This block hangs under the robot's chassis plate and holds one pivot pin of the frame that carries the drive wheels. Measure from the pin's axis, which is level and runs across the robot.

The plate's underside lies 46 mm above the axis. The plate is steel, 7.94 mm thick, and can be drilled and reached from above. The pin's seat is 12.04 mm in diameter and 25.4 mm long, and must hold without further parts. Its journal sticks out 11 mm on the inner side. A floor cover lies 65 mm below the plate.

The load acts on the journal 5 mm from your inner face: 150 N fore and aft with both motors at their peak, and 190 N downward at the end of the swing. Indoors and dry. We need 4,000 a year.

The column has to hold a pin square, 46 mm below a plate, against modest forces. A plain block does that: 25.4 mm thick to match the pin's seat, 31.75 mm along the direction of travel, and 60 mm tall. It ends 5 mm above the cover and leaves 8 mm of metal under the hole.

It is milled from 6061-T6 flat bar. The 12 mm hole grips the 12.04 mm pin by its press fit.

Two M6 threads in the top, 18 mm apart along the travel, take screws through the plate. The fore-and-aft load makes 150 x 46 = 6.9 N m. Prying about the block's edge, 24.9 mm from the far screw, puts about 280 N on that screw; the downward load adds about 230 N. The threads are 14 mm deep, so a screw can engage two diameters, which suits aluminium. Chamfers of 0.5 mm lead the pin in.

The part in OpenSCAD (millimetres):

```openscad
// Pivot column.

$fn = 96;
eps = 0.01;

TAP_DRILL = 5;  // for M6
CASTOR_H = 100;
PIVOT_Z = 54;
PIVOT_D = 12;
COLUMN = [25.4, 31.75];
COLUMN_L = 60;
COLUMN_PITCH = 18;

THREAD_DEPTH = 14;  // of blind tapped holes
DRILL_PAST = 4;
LEAD_IN = 0.5;
DRILL_POINT = 118;

// A blind tapped hole, from its countersunk mouth at the origin down along -z.
module tapped(d) {
    core = TAP_DRILL / 2;
    tip = THREAD_DEPTH + DRILL_PAST + core / tan(DRILL_POINT / 2);
    rotate_extrude()
        polygon([
            [0, eps],
            [0, -tip],
            [core, -THREAD_DEPTH - DRILL_PAST],
            [core, -THREAD_DEPTH],
            [d / 2, -THREAD_DEPTH],
            [d / 2, -LEAD_IN],
            [d / 2 + LEAD_IN, 0],
            [d / 2 + LEAD_IN, eps]
        ]);
}

// A through hole along z, centred on the origin, with both mouths chamfered.
module pin_hole(d, length) {
    cylinder(d = d, h = length + 2 * eps, center = true);
    for (end = [0, 1])
        mirror([0, 0, end])
            translate([0, 0, length / 2 - LEAD_IN - eps])
                cylinder(r1 = d / 2 - eps, r2 = d / 2 + LEAD_IN + eps, h = LEAD_IN + 2 * eps);
}

// It hangs under the chassis plate, whose underside is z = 0; the pin's axis lies at z = -46.
module pivot_column() {
    difference() {
        translate([-COLUMN[0] / 2, -COLUMN[1] / 2, -COLUMN_L])
            cube([COLUMN[0], COLUMN[1], COLUMN_L]);
        translate([0, 0, PIVOT_Z - CASTOR_H])
            rotate([0, 90, 0])
                pin_hole(PIVOT_D, COLUMN[0]);
        for (way = [-1, 1])
            translate([0, way * COLUMN_PITCH / 2, 0])
                tapped(6);
    }
}

pivot_column();
```
